In our transfer switch's contactors, a bridge closes each pole by landing on two of your conductors; we use 48,000 a year. It carries 35 A at 230/400 V from the silver tip to the power lead, indoors at 5 to 40 °C.

Distances run outward from the pole's centre. The tip, 5 mm across, is brazed on top at 8.75 mm and takes half the bridge's 4.9 N. An M4 screw at 26 mm clamps one or two fork lugs under a plate 9.8 mm wide and 9 mm long.

The housing supports it on ribs at 7.8 to 9.7, 20.9 to 22.9 and from 29.9 mm, and on a boss at 18 mm for a 2.2 mm screw. Its channel is 8.6 mm wide from 5 to 19 mm, then 11.3 mm. There is 4 mm of depth between ribs. A moving post reaches 4.5 mm; stay inside 31.7 mm.

Current enters at a small tip and leaves under a wide clamp, so the conductor is a flat strip with a narrow neck and a broad end. It is stamped from 1.9 mm brass C260 and silver plated, which keeps the lug joint's resistance low.

It runs from 5.5 to 31 mm, 1 mm clear of the moving post. The neck is 8.2 mm wide, with 0.2 mm a side in the channel. The end is 10.8 mm wide, so the clamp plate bears fully and the channel walls stop it turning under the screwdriver.

The smallest section is beside the 2.4 mm fixing hole: (8.2 − 2.4) × 1.9 = 11 mm², or 3.2 A/mm².

The first rib takes the contact force directly.

A collar drawn 1.4 mm down gives the M4 screw 3.3 mm of thread, nearly five turns. At 5.9 mm across it fits the 7 mm space between the outer ribs.

The model, in CadQuery:

```python
"""Fixed contact."""

import cadquery as cq

COLLAR_H = 1.4  # extruded and tapped M4
TERMINAL_Y = 26
CONTACT_T, NECK_W, CONTACT_SCREW_Y = 1.9, 8.2, 18
CONTACT = [(s * x, y) for s in (1, -1) for x, y in [(NECK_W / 2, 5.5), (NECK_W / 2, 20), (5.4, 20), (5.4, 31)][::s]]


def blank(points, corner, t):
    return cq.Workplane("XY").polyline(points).close().extrude(t).edges("|Z").fillet(corner)


# Tapped M4 collar under the sheet, which lies on z = 0
collar = cq.Workplane("XY").center(0, TERMINAL_Y).circle((4 + CONTACT_T) / 2).extrude(-COLLAR_H)

result = (
    blank(CONTACT, 0.6, CONTACT_T)
    .union(collar)
    .faces(">Z").workplane(origin=(0, TERMINAL_Y, 0)).hole(4)
    .faces(">Z").workplane(origin=(0, CONTACT_SCREW_Y, 0)).hole(2.4)
)
```
